A manual wafer-probing positioner carries its needle in a small clamped holder. Please design the holder's body. It is the driven guard, at up to 200 V, round a live contact block in a plastic liner. Its bare metal can be touched, so 200 V is only for use inside the station's interlocked box; on an open bench the limit is 40 V.

Datum: the clamp socket's axis at its mouth, x forward, z up, in mm.

- Socket: 3.25 bore for a 3.175 shank. An M2.5 thumbscrew presses from the right at x = −6 and must keep the jacks upright.
- Two SSMC jacks: M3 threads 1.5 long, seated at z = 3, x = 5.8 and 12.3, and 8.2 tall. Unscrewing a plug mustn't loosen them.
- Liner: 4.35 wide, z = −2.5 to 1.5, rear end round about the rear jack's axis, nose at x = 17.7. It enters from below. The jack pins are soldered there before a flat 0.5 lid closes the guard.
- M1.6 needle screw: x = 15.4, fitted from above.

Cables pull 1.5 N at a jack, any direction. Room air, isopropanol wipes. 500 a year.

Guard, jack mount and shank are one piece of C360 brass, with the shank turned and the box milled. Brass conducts, cuts cleanly and lets the jack shells be soldered after screwing in. Gold, 1 µm over 2 µm of nickel, keeps the surface from tarnishing.

The worst cable pull bends the shank at the socket's mouth with 1.5·√(12.3² + 11.2²) = 25 N mm. On 3.14 mm³ that is 8 MPa. A sideways pull twists it with 1.5·11.2 = 17 N mm, so the thumbscrew bears on a flat 0.2 mm deep. The flat runs out at the shank's end.

The cavity is 4.4 mm wide, which leaves a thin bond line round the liner and 0.8 mm side walls. Its round rear end suits an end mill. It is open below for soldering and in front for the liner's nose, which stands 0.7 mm proud. The 1.5 mm roof gives each jack three threads. A 2 mm hole passes the needle screw and leaves 0.6 mm to the front jack's thread.

CAD program (CadQuery, mm):

```python
"""Holder housing. x = 0 is the back of the box, 1.5 in front of the socket's mouth."""

import cadquery as cq

M3 = 3
LEAD_IN = 0.3
SHANK_D = 3.175
SHANK_L = 12
FLAT_Y, FLAT_END = 0.2 - SHANK_D / 2, -2  # the thumbscrew's flat keeps the jacks upright
BOX_L, BOX_W, BOX_H = 15.5, 6, 6
CAVITY_W, BOX_ROOF, LID_T = 4.4, 1.5, 0.5  # the lid closes the guard underneath
CAVITY_TOP, LID_Z = BOX_H / 2 - BOX_ROOF, LID_T - BOX_H / 2
JACK_XS = (4.3, 10.8)
PROBE_SCREW_X = 13.9
KEY_HOLE = 2


def top(z):
    return cq.Workplane("XY", origin=(0, 0, z))


JACKS = [(x, 0) for x in JACK_XS]


def holder_plan(plane, width, end):
    """An outline round the rear jack's axis, to a square end."""
    x, r = JACK_XS[0], width / 2
    return (
        plane.moveTo(x, -r)
        .lineTo(end, -r)
        .lineTo(end, r)
        .lineTo(x, r)
        .threePointArc((x - r, 0), (x, -r))
        .close()
    )


shank = (
    cq.Workplane("YZ")
    .circle(SHANK_D / 2)
    .extrude(-SHANK_L)
    .faces("<X")
    .edges()
    .chamfer(LEAD_IN)
)
flat = cq.Workplane("XY", origin=(FLAT_END, FLAT_Y, 0)).box(
    SHANK_L, SHANK_D, SHANK_D, centered=(False, False, True)
).translate((-SHANK_L, -SHANK_D, 0))
cavity = holder_plan(top(LID_Z), CAVITY_W, BOX_L).extrude(CAVITY_TOP - LID_Z)
jack_holes = top(BOX_H / 2).pushPoints(JACKS).circle(M3 / 2).extrude(-BOX_ROOF)
key_hole = top(BOX_H / 2).center(PROBE_SCREW_X, 0).circle(KEY_HOLE / 2).extrude(-BOX_ROOF)

housing = (
    top(LID_Z)
    .box(BOX_L, BOX_W, BOX_H - LID_T, centered=(False, True, False))
    .union(shank)
    .cut(flat)
    .cut(cavity)
    .cut(jack_holes)
    .cut(key_hole)
)

result = housing
```
